A cable bundle up to 21.5 mm thick runs through the hollow gearbox of a robot joint. The gearbox's input shaft spins round it at about 1,000 rpm; keep the two apart.

Measure from the floor of the recess in the gearbox's output, 48.5 in diameter and 2.1 deep, which the driven arm closes with a face that has a 36 mm hole. From that floor:
- 0 to 12.9: bore 29, turning with the output
- 13.9 to 66.9: bore 32, spinning
- 75.9: a cable guide rests on your part's free end and must turn with it. Its bore of 29.2 slips over the last 7.5. Two hooks, closing to 27.9, catch between 5.3 and 7.5 from that end. A key 4.7 wide enters it by 3.7.

The guide puts 12 N on the key. The leads shift a little with every move, so nothing may chafe them. Two such joints per robot, only one with a guide; 200 pieces a year.

The leads rub on this part, so I choose acetal, which is slippery and turns cleanly. Two hundred a year are made from bar.

The bore is 25, room for the 21.5 bundle, and flares to 27 through the collar to ease the leads out. The leads would chafe on sharp corners at the flare, on a mere 0.5 chamfer at the bore's free end, and on square edges where the notch opens into the bore, which lie bare in the joint without a guide. So the flare's corners and the bore's edge at the free end are rounded to a radius of 1 mm, and the notch's inner edges to 0.3. This opens the flare's mouth to 28.2 and leaves the free end a flat 0.45 wide, on which the guide rests. In the joint without a guide the tube is pressed in with its notch facing away from the side on which the leads leave. The outside is 28.9 along the free length, which leaves 1.5 mm to the spinning bore. Only the first 12.9 mm are tight: 29.1 in the 29 bore, so the tube turns with the output. A collar 48 across and 2 thick lies in the recess with 0.1 to spare. The driven arm shuts it in, so the tube can't creep out.

At the free end a groove 3 wide and 27.2 in diameter takes the hooks and leaves 1.1 mm of wall. A notch 5 wide and 4 deep takes the key, which stops 0.3 short of its floor and so clears the 0.3 radius in the floor's corners. It is milled, and its inner edges are scraped round by hand; the rest is done on the lathe.

The model, in CadQuery:

```python
"""Main tube. The driven arm shuts its collar into the gearbox's output; in one of the two joints its free end carries the cable guide.

The part's z = 0 is the floor of the recess, and z runs toward the free end. OUTPUT_Z, INPUT_Z, TUBE_Z and TUBE_SEAT_Z
run the other way: they are measured from the gearbox's mounting face toward its output.
"""

import cadquery as cq

LINER_PRESS = 0.1
LEAD_IN = 0.5
BORE_ROUND, NOTCH_ROUND = 1, 0.3  # radii where the leads may rub: of the bore's corners, and of the notch's inner edges
OUTPUT_Z = 46
INPUT_Z = (-17, 30)
MAIN_TUBE, MAIN_TUBE_COLLAR, TUBE_COLLAR_W, TUBE_Z = (25, 29), 48, 2, -32
TUBE_SEAT_Z = OUTPUT_Z - TUBE_COLLAR_W - 0.1
TUBE_GROOVE, TUBE_NOTCH = (27.2, 5, 3), (12, 5, 4)  # for the guide's hooks: diameter, distance from the end, width; for its key: length, width, depth
ROLL_TUBE_BARB = (0.3, 3)


def tube(size, collar, grip, length):
    """A liner for the harness; its collar stands on z = 0, and it is tight only in its seat."""
    bore, outside = size[0] / 2, size[1] / 2
    tight, free = outside + LINER_PRESS / 2, outside - 0.05
    rim, mouth = collar / 2, bore + 1
    section = (
        cq.Sketch()
        .polygon([
            (mouth, -TUBE_COLLAR_W),
            (rim - LEAD_IN, -TUBE_COLLAR_W),
            (rim, -TUBE_COLLAR_W + LEAD_IN),
            (rim, -LEAD_IN),
            (rim - LEAD_IN, 0),
            (tight, 0),
            (tight, grip),
            (free, grip + ROLL_TUBE_BARB[1]),
            (free, length - LEAD_IN),
            (free - LEAD_IN, length),
            (bore, length),
            (bore, 0),
            (mouth, -TUBE_COLLAR_W),
        ])
        .vertices(cq.selectors.BoxSelector((0, -TUBE_COLLAR_W - 1, -1), (mouth + 0.01, length + 1, 1)))
        .fillet(BORE_ROUND)
    )
    return cq.Workplane("XZ").placeSketch(section).revolve(360, (0, 0, 0), (0, 1, 0))


length, (groove_d, groove_z, groove_w) = TUBE_SEAT_Z - TUBE_Z, TUBE_GROOVE
notch_floor = length - TUBE_NOTCH[2]

groove = (
    cq.Workplane("XY", origin=(0, 0, length - groove_z - groove_w))
    .circle(MAIN_TUBE_COLLAR / 2)
    .circle(groove_d / 2)
    .extrude(groove_w)
)

cutter = (  # it rounds the corners of the notch's floor, so that the inner edge runs on smoothly from side to side
    cq.Workplane("XY", origin=(-sum(MAIN_TUBE) / 4, 0, notch_floor))
    .rect(*TUBE_NOTCH[:2])
    .extrude(TUBE_NOTCH[2] + 1)
    .edges("|Z")
    .fillet(0.42 * TUBE_NOTCH[1])
    .faces("<Z")
    .edges()
    .fillet(NOTCH_ROUND)
)

result = (
    tube(MAIN_TUBE, MAIN_TUBE_COLLAR, TUBE_SEAT_Z - INPUT_Z[1] - 1, length)
    .cut(groove)
    .cut(cutter)
    .edges(cq.selectors.NearestToPointSelector((-MAIN_TUBE[0] / 2, 0, notch_floor)))
    .fillet(NOTCH_ROUND)  # from the floor it runs on up both sides
)
```
